This piece joins a 320 mm square work table to the slide that moves it. Datum: the table's centre, x right, y to the rear.

Below are two risers, 12 mm wide and 100 mm long, centred at (-68, -21) and (90, -21). Each has M5 threads at y -56, -21 and 14, and a 4 mm pin at y -38.5 that stands up 3.5 mm. The pins' 158 mm distance varies by 0.05 mm. A fixed cover lies 3 mm under the risers' tops.

Above, the table drops onto two 4 mm pins at (±67.9, 48.5), standing up 3.5 mm, and four M5 screws come down through it at (±68, ±75). It may sit up to 10 mm over the risers.

With the table off and the cover slid out, a key must reach two belt screws below (-3.5, 25) and (-3.5, -67). Keep x below -112 free for a hose.

Loads: 110 N down at the table's left edge, 200 N along y. 100 a year.

A flat plate does this job. I mill it from 6061, 206 x 170 x 8 mm, in two set-ups. Its left edge at x -103 clears the hose.

The worst bending is at the left riser: 110 x 92 = 10,100 N mm. Counterbores, threads and pin holes all lie on that line and leave 123 mm of width, so the stress is 10,100 / (123 x 8² / 6) = 8 MPa.

Six M5 screws go down into the risers, with heads sunk 5.5 mm so that the table lies flat. The table's own four screws enter threads through the full 8 mm.

Two round holes would not always fit the risers' pins. The left pin enters a reamed 4 mm hole. The right one enters a slot 4.04 mm wide and 5.04 mm long, which stops rotation but takes up the distance. The upper pins are pressed into holes 0.02 mm under size. Two 11 mm holes let the key through to the belt screws.

CAD program (CadQuery, mm):

```python
"""Table carrier."""

import cadquery as cq


def grid(firsts, seconds):
    return [(a, b) for a in firsts for b in seconds]


def pair(middle, half):
    return (middle - half, middle + half)


CLEAR = {3: 3.4, 4: 4.5, 5: 5.5, 6: 6.6, 8: 9, 10: 11}
COUNTERBORE = {3: 6.5, 4: 8, 5: 9.5, 6: 11}
LEAD_IN = 0.4
TIGHT = 0.02
SLIP = 0.02
DOWEL_D = 4
DOWEL_OUT = 3.5
DOWEL_SLOT_W, DOWEL_SLOT_RUN, DOWEL_ROOM = DOWEL_D + 2 * SLIP, 1, DOWEL_OUT + 0.5  # the slot's width is held to +-0.02
PULLEY_R = 9.17
BELT_T = 1.3
ANCHOR_T = 8
ANCHOR_Y = PULLEY_R + BELT_T + ANCHOR_T / 2
ANCHOR_SCREW_X = pair(0, 46)
Y_AT = 241
Y_LINE = -17
RISER_X = 79
RISER_SCREW_Y = (-35, 0, 35)
RISER_DOWEL_Y = -17.5
CARRIER_T = 8
TABLE_AT = (-28, 262)
HOLE_PITCH = 19.4
TABLE_DOWELS = grid(pair(0, 3.5 * HOLE_PITCH), [2.5 * HOLE_PITCH])
TABLE_SCREWS = grid(pair(0, 68), pair(0, 75))
CARRIER_SCREWS = grid(pair(Y_LINE - TABLE_AT[0], RISER_X), [Y_AT - TABLE_AT[1] + y for y in RISER_SCREW_Y])
CARRIER_DOWELS = grid(pair(Y_LINE - TABLE_AT[0], RISER_X), [Y_AT - TABLE_AT[1] + RISER_DOWEL_Y])

top = cq.Workplane("XY", origin=(0, 0, CARRIER_T))
underside = cq.Workplane("XY")
dowel_mouth = cq.Workplane(cq.Plane(origin=(*CARRIER_DOWELS[0], 0), xDir=(1, 0, 0), normal=(0, 0, -1)))
anchor = [(Y_LINE - ANCHOR_Y - TABLE_AT[0], Y_AT + x - TABLE_AT[1]) for x in ANCHOR_SCREW_X]

part = (
    cq.Workplane("XY")
    .box(206, 170, CARRIER_T, centered=(True, True, False))
    .edges("|Z")
    .fillet(2)
    .copyWorkplane(top)
    .pushPoints(CARRIER_SCREWS)
    .cboreHole(CLEAR[5], COUNTERBORE[5], 5 + 0.5)
    # threads at their major diameter
    .pushPoints(TABLE_SCREWS)
    .hole(5)
)

# A reamed hole with a lead-in
part = part.copyWorkplane(dowel_mouth).pushPoints([(0, 0)]).cskHole(DOWEL_D, DOWEL_D + 2 * LEAD_IN, 90)

# A slot along x in the underside, with a lead-in: the second pin of a pair only keeps the piece from turning.
mouth_w = DOWEL_SLOT_W + 2 * LEAD_IN
part = (
    part.copyWorkplane(underside)
    .pushPoints(CARRIER_DOWELS[1:])
    .slot2D(DOWEL_SLOT_RUN + DOWEL_SLOT_W, DOWEL_SLOT_W)
    .cutBlind(DOWEL_ROOM)
    .copyWorkplane(underside)
    .pushPoints(CARRIER_DOWELS[1:])
    .slot2D(DOWEL_SLOT_RUN + mouth_w, mouth_w)
    .cutBlind(LEAD_IN, taper=45)
)

part = (
    part.copyWorkplane(top)
    .pushPoints(TABLE_DOWELS)
    .cskHole(DOWEL_D - TIGHT, DOWEL_D - TIGHT + 2 * LEAD_IN, 90)
    .pushPoints(anchor)
    .hole(11)  # the key reaches the belt anchor's screws here
)

result = part
```
